This is the right front post of a welded IP54 cabinet frame, 1600 mm high; 500 are needed a year, but three more posts and four cross rails share its section, 4.6 km a year in all. Measured outward from the door opening's edge, back from the front plane and from mid-height, the door's seal presses on the front plane from 0 to 12 mm outward; three hinges need M6 threads 20.5 mm outward and 20 mm back, at 0 and ±640 mm; a side panel's 20 mm gasket bears 51.5 mm outward, centred 31.5 mm back, with screws at ±260 mm; fittings screw to the inner face 35 mm back at 25 mm pitch, and an earth lead needs an M6 thread there, 37 mm back and 625 mm down. Depth rails meet the post 55 mm back, and a crane may hang the 180 kg cabinet on two corners, by eyes that sit 67.5 mm back.

With 4.6 km of one section a year, roll forming from punched coil pays. The steel is 1.5 mm DC01, which forms and welds easily, and it is powder coated with the finished frame.

A 12 mm lip meets the door seal; beside it a gutter 20 mm deep leads water down outside the seal, and a 20 mm flange gives the side gasket its seat. The gutter floor therefore has only the three hinge holes, which rivet nuts fill, as 1.5 mm of sheet is too thin for an M6 thread.

Pilot holes of 4.3 mm at 25 mm pitch take tapping screws over 1400 mm of the inner wall, beside a row of windows. The earth nut sits 2 mm behind the pilot row, to keep metal between it and the nearest window. Powder would insulate the earth lead, so this nut must be set before coating, with its thread plugged and the face under the lug masked, 14 mm across.

At the most perforated level about 210 mm² remains: 180 × 9.81 / 2 / 210 = 4.2 N/mm² of plain tension during the lift. The eyes pull about 40 mm behind the middle of the section; if the post took that alone, 883 N × 40 mm would add about 15 N/mm² of bending. That makes 19 N/mm², where DC01 yields at 140 or more.

The model, in build123d:

```python
"""Hinge upright."""

from build123d import *

WIDTH = 800
HEIGHT = 1600
BASE_Z = 100
SHEET = 1.5
GRID = 25
PILOT = 4.3
RIVET_NUT_D = 9
RIVET_NUT_HEAD = 10
WINDOW_HOLE = (14, 10.5)
OPEN_X, POST_D, POST_CHAMFER = 347, 55, 9  # half the clear opening; depth of the frame section
LIP_W, GUTTER_Y = 12, 20  # sealing lip, and the floor of the gutter beside it
SEAT_W = 20  # the flange of the frame section that the gasket of a side bears on
SEAT_Y = GUTTER_Y + SHEET + SEAT_W / 2
SIDE_X = WIDTH / 2 - SHEET
POST_W = SIDE_X - OPEN_X
MID_Z = BASE_Z + HEIGHT / 2
POST_WINDOW_Y, POST_SCREW_Y = 22, 35
POST_SCREW_U, POST_WINDOW_U, GUTTER_U = 17, 34, 20.5  # outward from the opening
POST_HOLES, POST_END_HOLE = 57, 6.5  # a round hole ends the row of windows in an upright's back
SEAT_SCREW_Z = 260
HINGE_ZS = (-640, 0, 640)
FRAME_LUG_Y = 37
FRAME_LUG_Z = 275
CUT = Mode.SUBTRACT
PLANES = {"x": Plane.YZ, "y": Plane.XZ, "z": Plane.XY}  # sketch axes: (y, z), (x, z), (x, y)
CENTRE = [(0, 0)]


def both(size):
    return (-size, size)


def row(count, pitch=GRID):
    """Evenly spaced places about zero."""
    return [(k - (count - 1) / 2) * pitch for k in range(count)]


def discs(d, at=CENTRE, bore=0):
    with BuildSketch() as sketch:
        with Locations(*at):
            Circle(d / 2)
            if bore:
                Circle(bore / 2, mode=CUT)
    return sketch.sketch


def rects(w, h, at=CENTRE, r=0):
    with BuildSketch() as sketch:
        with Locations(*at):
            RectangleRounded(w, h, r) if r else Rectangle(w, h)
    return sketch.sketch


def outline(points):
    """A polygon; a third number rounds that corner."""
    if sum(a[0] * b[1] - a[1] * b[0] for a, b in zip(points, points[1:] + points[:1])) < 0:
        points = points[::-1]
    with BuildSketch() as sketch:
        with BuildLine():
            Polyline(*[p[:2] for p in points], close=True)
        make_face()
        for u, v, r in (p for p in points if len(p) == 3):
            fillet(sketch.vertices().sort_by_distance((u, v, 0))[0], r)
    return sketch.sketch


def folded(path, t, r=None):
    """The section of bent sheet: path is one face, the metal lies to its left, r is the inside radius."""
    points = [Vector(p) for p in path]
    ways = [(b - a).normalized() for a, b in zip(points, points[1:])]
    near, far, r = [], [], r or t
    for point, before, after in zip(points, ways[:1] + ways, ways + ways[-1:]):
        other = point + Vector(0, 0, 1).cross(before + after) * (t / (1 + before.dot(after)))
        turn = before.cross(after).Z
        radii = [(), ()] if abs(turn) < 1e-6 else [(r + t,), (r,)] if turn > 0 else [(r,), (r + t,)]
        near.append((point.X, point.Y, *radii[0]))
        far.append((other.X, other.Y, *radii[1]))
    return outline(near + far[::-1])


def pad(axis, span, sketch, draft=0, mode=Mode.ADD):
    """Extrudes a sketch along an axis over span into the open part; with draft it narrows toward the span's end (widens, if negative)."""
    plane = PLANES[axis]
    start, end = (-s if axis == "y" else s for s in span)
    if draft:
        prisms = [Solid.extrude(face, (0, 0, abs(end - start))) for face in sketch.faces()]
        solids = [prism.draft(prism.faces().sort_by(Axis.Z)[1:-1], Plane.XY, draft) for prism in prisms]
        add([plane.offset(start).location * (s if end > start else s.mirror(Plane.XY)) for s in solids], mode=mode)
    else:
        extrude(plane.offset(min(start, end)).location * sketch, abs(end - start), dir=plane.z_dir, clean=mode != CUT, mode=mode)


def cut(axis, span, sketch, draft=0):
    pad(axis, span, sketch, draft, CUT)


def frame_member(length, inner_holes, back_holes):
    """The frame section along z: x points away from the opening, y into the cabinet. The flange beyond the gutter bears on the gasket of a side or the roof."""
    pad("z", both(length / 2), folded([(POST_W, POST_D), (POST_CHAMFER, POST_D), (0, POST_D - POST_CHAMFER), (0, 0),
                                       (LIP_W, 0), (LIP_W, GUTTER_Y), (POST_W, GUTTER_Y), (POST_W, GUTTER_Y + SEAT_W)], SHEET))
    cut("x", (0, SHEET), rects(*WINDOW_HOLE, [(POST_WINDOW_Y, z) for z in row(inner_holes)]))
    cut("x", (0, SHEET), discs(PILOT, [(POST_SCREW_Y, z) for z in row(inner_holes)]))
    cut("y", (POST_D - SHEET, POST_D), rects(*WINDOW_HOLE, [(POST_WINDOW_U, z) for z in row(back_holes)]))
    cut("y", (POST_D - SHEET, POST_D), discs(PILOT, [(POST_SCREW_U, z) for z in row(back_holes)]))


def hinge_seats():
    """The last, in the inner wall, takes the door's earth lead."""
    return [Plane((GUTTER_U, GUTTER_Y, z), z_dir=(0, -1, 0)) for z in HINGE_ZS] + [Plane((0, FRAME_LUG_Y, FRAME_LUG_Z - MID_Z), z_dir=(-1, 0, 0))]


screw_zs = ()
nut_seats = hinge_seats()

with BuildPart() as part:
    frame_member(HEIGHT, POST_HOLES, POST_HOLES)
    cut("y", (POST_D - SHEET, POST_D), discs(POST_END_HOLE, [(POST_WINDOW_U, z) for z in both(GRID * (POST_HOLES + 1) / 2)]))
    cut("x", (POST_W - SHEET, POST_W), discs(PILOT, [(SEAT_Y, z) for z in both(SEAT_SCREW_Z)]))
    if screw_zs:
        cut("y", (GUTTER_Y, GUTTER_Y + SHEET), discs(PILOT, [(GUTTER_U, z) for z in screw_zs]))
    if nut_seats:
        with Locations(*nut_seats):
            CounterSinkHole(RIVET_NUT_D / 2, RIVET_NUT_HEAD / 2, 2 * SHEET, 90)

result = part.part
```
